Tools are screwed to a robot's last axis through this part. They come off often for cleaning and must return to the same place.

- Tool side: ISO 9409-1-31.5-4-M5. That means a 40 mm outer pilot, a 20 mm recess 6 mm deep, four M5 threads on a 31.5 mm circle and a 5 mm pin hole on the same circle, at 45° to two of them.
- Reducer side: output face 37 mm across with a 16 mm centre bore, eight M3 threads on a 32 mm circle, and a 3 mm dowel, 3.5 mm proud, at radius 12.5, midway between two of the threads and a quarter turn from the tool's pin hole.
- The output's bore is open to the gear's grease, and so are its M3 threads, which run right through its 7 mm. The grease must stay in.
- The recess must stay free for the tool's pilot.
- Worst load: 28 N m of bending and 17.9 N m of torque.
- Quantity: 120 a year.

The two screw circles nearly coincide, and that rules the design. The eight M3 holes are set at 22.5° between the tool's threads and pin hole, and their heads sink into wells of 6 mm, 4 mm deep. Only 0.7 mm of metal is left between a well and an M5 thread. This is the part's weak spot, and one reason for steel. The other is wear from tool changes. I choose C45, turned so that recess and rim run true, then milled for the holes and blackened.

The disc is 9 mm thick, which leaves 5 mm under the M3 heads and a closed 3 mm web behind the recess. That web, with an O-ring of 16.5 x 1.5 mm in a rear groove that leaves 1.85 mm under it, keeps the grease in at the bore. The M3 threads lie outside the ring, so their screws are set with medium thread locker, which seals them. A spigot of 15.96 mm, 2 mm long, centres the flange in the output.

Bending of 28 N m puts 4 x 28 / (8 x 0.032) = 440 N on the worst M3 screw, which is well within its strength. The dowel clocks the flange.

The model, in build123d:

```python
"""Tool flange."""

import math
from collections import namedtuple
from build123d import *

Gear = namedtuple("Gear", "size ratio ring_d ring_t ring_circle ring_screws ring_screw body_d reach nose out_d out_t out_circle out_screws out_screw centre cap_d cap_t shaft_d shaft_l grams")
J1_GEAR = Gear(25, 80, 110, 10, 98, 8, 5, 86, 34, 3, 68, 14, 54, 6, 6, 25, 86, 11, 38, 16, 2000)
J2_GEAR = Gear(25, 80, 107, 10, 96, 8, 5, 86, 34, 3, 63, 14, 42, 8, 6, 20, 0, 0, 0, 0, 1400)
J3_GEAR = Gear(17, 80, 79, 17, 71, 6, 4, 63, 21, 3, 48, 10, 27, 6, 5, 0, 50, 4, 8, 13, 850)
J4_GEAR = Gear(17, 50, 79, 8, 71, 6, 4, 63, 29, 3, 48, 10, 36, 6, 4, 16, 58, 8, 25, 14, 850)
J5_GEAR = Gear(17, 80, 62, 12.5, 56, 6, 3, 50, 14, 1.5, 38, 7, 24, 8, 3, 0, 40, 3, 8, 10, 480)
J6_GEAR = Gear(17, 50, 62, 23, 56, 4, 3, 48, 3.5, 1, 37, 7, 32, 8, 3, 16, 0, 0, 0, 0, 460)
CORD, GLAND = 1.5, 1.15  # O-ring cord, and the depth of its recess
J6_SEAL = 16.5
Dowel = namedtuple("Dowel", "d long proud radius angle")
DOWELS = {J1_GEAR: Dowel(6, 16, 7, 27, 30), J2_GEAR: Dowel(5, 14, 6, 26.5, 22.5), J3_GEAR: Dowel(4, 12, 6, 19, 30),
          J4_GEAR: Dowel(4, 12, 6, 18, 30), J5_GEAR: Dowel(3, 8, 3.5, 12, 22.5), J6_GEAR: Dowel(3, 8, 3.5, 12.5, 90)}
BACK_STOCK = 1.5
FLANGE_D, FLANGE_T, FLANGE_RECESS, FLANGE_CIRCLE = 40, 9, (20, 6), 31.5  # ISO 9409-1-31.5-4-M5
G_EIGHTH, C_MOUNT = 9.73, 25.4  # pipe thread G1/8; lens thread 1-32 UN


def hull(circles, inset=0.0):
    """The outline that a band takes round circles (x, y, radius), listed anticlockwise."""
    runs = []
    for (x0, y0, r0), (x1, y1, r1) in zip(circles, [*circles[1:], circles[0]]):
        out = math.atan2(y1 - y0, x1 - x0) - math.acos((r0 - r1) / math.hypot(x1 - x0, y1 - y0))
        runs.append(out)
    edges = []
    for k, (x, y, r) in enumerate(circles):
        come, go, (nx, ny, nr) = runs[k - 1], runs[k], circles[(k + 1) % len(circles)]
        on = lambda a, x=x, y=y, r=r: Vector(x + (r - inset) * math.cos(a), y + (r - inset) * math.sin(a))
        edges += [Edge.make_three_point_arc(on(come), on(come + (go - come) % math.tau / 2), on(go)), Edge.make_line(on(go), on(go, nx, ny, nr))]
    return Wire(edges)


def turned(profile, at=Location()):
    """A solid of revolution about Z through points (diameter, z)."""
    return Solid.revolve(Face(Wire.make_polygon([(d / 2, 0, z) for d, z in profile])), 360, Axis.Z).moved(at)


def ring(count, circle, start=0):
    return [(circle / 2 * math.cos(a), circle / 2 * math.sin(a)) for a in (math.radians(start + 360 * k / count) for k in range(count))]


def rod(d, z0, z1, at=Location()):
    return Solid.make_cylinder(d / 2, z1 - z0, Plane.XY.offset(z0)).moved(at)


def prism(circles, z0, z1, at=Location()):
    return Solid.extrude(Face(hull(circles)), (0, 0, z1 - z0)).moved(at * Pos(0, 0, z0))


def block(x0, x1, y0, y1, z0, z1):
    return Solid.make_box(x1 - x0, y1 - y0, z1 - z0, Plane((x0, y0, z0)))


PITCH = {3: 0.5, 4: 0.7, 5: 0.8, 6: 1, 8: 1.25, G_EIGHTH: 0.907, 10: 1.5, 12: 1, 16: 2, 17: 1, 20: 1.5, 22: 1.5, C_MOUNT: 0.794}
CLEARANCE = {3: 3.4, 4: 4.5, 5: 5.5, 6: 6.6, 8: 9, 10: 11}
TAP_DRILL = {3: 2.5, 4: 3.3, 5: 4.2, 6: 5, 8: 6.8, G_EIGHTH: 8.8, 10: 8.5, 16: 14}
POINT = math.tan(math.radians(20)) / 2  # of a 140 degree drill, for each mm of diameter
LEAD = 0.5
PLAY = 0.04
Facing = namedtuple("Facing", "at")
Seat = namedtuple("Seat", "at d depth above fit", defaults=(0, False))  # above: how far the metal rises over the frame
Pocket = namedtuple("Pocket", "at outline depth above", defaults=(0,))
Holes = namedtuple("Holes", "at points d depth above", defaults=(0,))
Tapped = namedtuple("Tapped", "at points d depth above", defaults=(0,))
Reamed = namedtuple("Reamed", "at points d depth above beyond", defaults=(0, 0.6))  # beyond: how much deeper the drill goes
BackFace = namedtuple("BackFace", "at d depth bore")  # the far side of a wall of that depth, faced through its bore
FaceGroove = namedtuple("FaceGroove", "at bore d depth")
DowelSlot = namedtuple("DowelSlot", "at width depth")  # along the frame's X
SLOT_RUN = 1  # between the centres of its round ends


def slot_outline(cut):
    return [(x, 0, cut.width / 2) for x in (SLOT_RUN / 2, -SLOT_RUN / 2)]


def drilled_depth(cut):
    """How deep the drill's full diameter goes."""
    return cut.depth + (2 * PITCH[cut.d] if isinstance(cut, Tapped) else cut.beyond if isinstance(cut, Reamed) else 0)


def drill_size(cut):
    return TAP_DRILL[cut.d] if isinstance(cut, Tapped) else round(cut.d - 0.2, 1) if isinstance(cut, Reamed) else cut.d


def cutters(cut):
    """What a feature takes away."""
    if isinstance(cut, Facing):
        return [block(-400, 400, -400, 400, 0, 20).moved(cut.at)]
    if isinstance(cut, Pocket):
        return [prism(cut.outline, -cut.depth, cut.above + 0.01, cut.at)]
    if isinstance(cut, DowelSlot):
        return [prism(slot_outline(cut), -cut.depth, 0.01, cut.at)]
    if isinstance(cut, BackFace):
        return [rod(cut.d, -cut.depth - 2 * BACK_STOCK, -cut.depth, cut.at)]
    if isinstance(cut, FaceGroove):
        return [turned([(cut.bore, 0), (cut.bore, -cut.depth), (cut.d, -cut.depth), (cut.d, 0)], cut.at)]
    if isinstance(cut, Seat):
        mouth = [(cut.d, -LEAD), (cut.d + 2 * LEAD, 0), (0, 0)] if cut.fit and not cut.above else [(cut.d, cut.above), (0, cut.above)]
        return [turned([(0, -cut.depth), (cut.d, -cut.depth), *mouth], cut.at)]
    core, deep = drill_size(cut), drilled_depth(cut)
    step = [(core, -cut.depth), (cut.d, -cut.depth)] if core != cut.d else []
    hole = turned(dict.fromkeys([(0, -deep - POINT * core), (core, -deep), *step, (cut.d, cut.above), (0, cut.above)]))
    return [hole.moved(cut.at * Pos(p)) for p in cut.points]


def machine(cuts):
    """Cuts the features into the part that is being built: faces first, then seats and pockets, then holes."""
    for kinds in ((Facing,), (Seat, Pocket, DowelSlot, BackFace, FaceGroove), (Holes, Tapped, Reamed)):
        if tools := [tool for cut in cuts if isinstance(cut, kinds) for tool in cutters(cut)]:
            add(tools, mode=Mode.SUBTRACT)


def out_holes(gear):
    return ring(gear.out_screws, gear.out_circle, 22.5 if gear is J6_GEAR else 0)


def dowel_spot(gear):
    return ring(1, 2 * DOWELS[gear].radius, DOWELS[gear].angle)


OVER = Rot(180, 0, 0)


def down(frame, depth):
    return frame * Pos(0, 0, -depth)


def recess_for(o_ring):
    return o_ring + 2 * CORD + 0.8


TOOL_FLANGE = [(0, FLANGE_T), (8, FLANGE_T), (8, FLANGE_T + 2), (J6_GEAR.centre - PLAY - 0.6, FLANGE_T + 2), (J6_GEAR.centre - PLAY, FLANGE_T + 1.7), (J6_GEAR.centre - PLAY, FLANGE_T),
               (FLANGE_D, FLANGE_T), (FLANGE_D, LEAD), (FLANGE_D - 2 * LEAD, 0), (FLANGE_RECESS[0] + 2 * LEAD, 0), (FLANGE_RECESS[0], LEAD), FLANGE_RECESS, (0, FLANGE_RECESS[1])]
TOOL_HOLES, TOOL_PIN, FLANGE_WELL = ring(4, FLANGE_CIRCLE, 45), (FLANGE_CIRCLE / 2, 0), (6, 4)
TOOL_FLANGE_CUTS = [Tapped(OVER, TOOL_HOLES, 5, FLANGE_T + 2), Reamed(OVER, [TOOL_PIN], 5, FLANGE_T + 1), *(Seat(OVER * Pos(p), *FLANGE_WELL) for p in out_holes(J6_GEAR)),
                    Holes(down(OVER, FLANGE_WELL[1]), out_holes(J6_GEAR), CLEARANCE[3], FLANGE_T - FLANGE_WELL[1] + 1), Reamed(OVER, dowel_spot(J6_GEAR), DOWELS[J6_GEAR].d, FLANGE_T + 1),
                    FaceGroove(Pos(0, 0, FLANGE_T), J6_SEAL, recess_for(J6_SEAL), GLAND)]

with BuildPart() as part:
    add(turned(TOOL_FLANGE))
    machine(TOOL_FLANGE_CUTS)

result = part.part
```
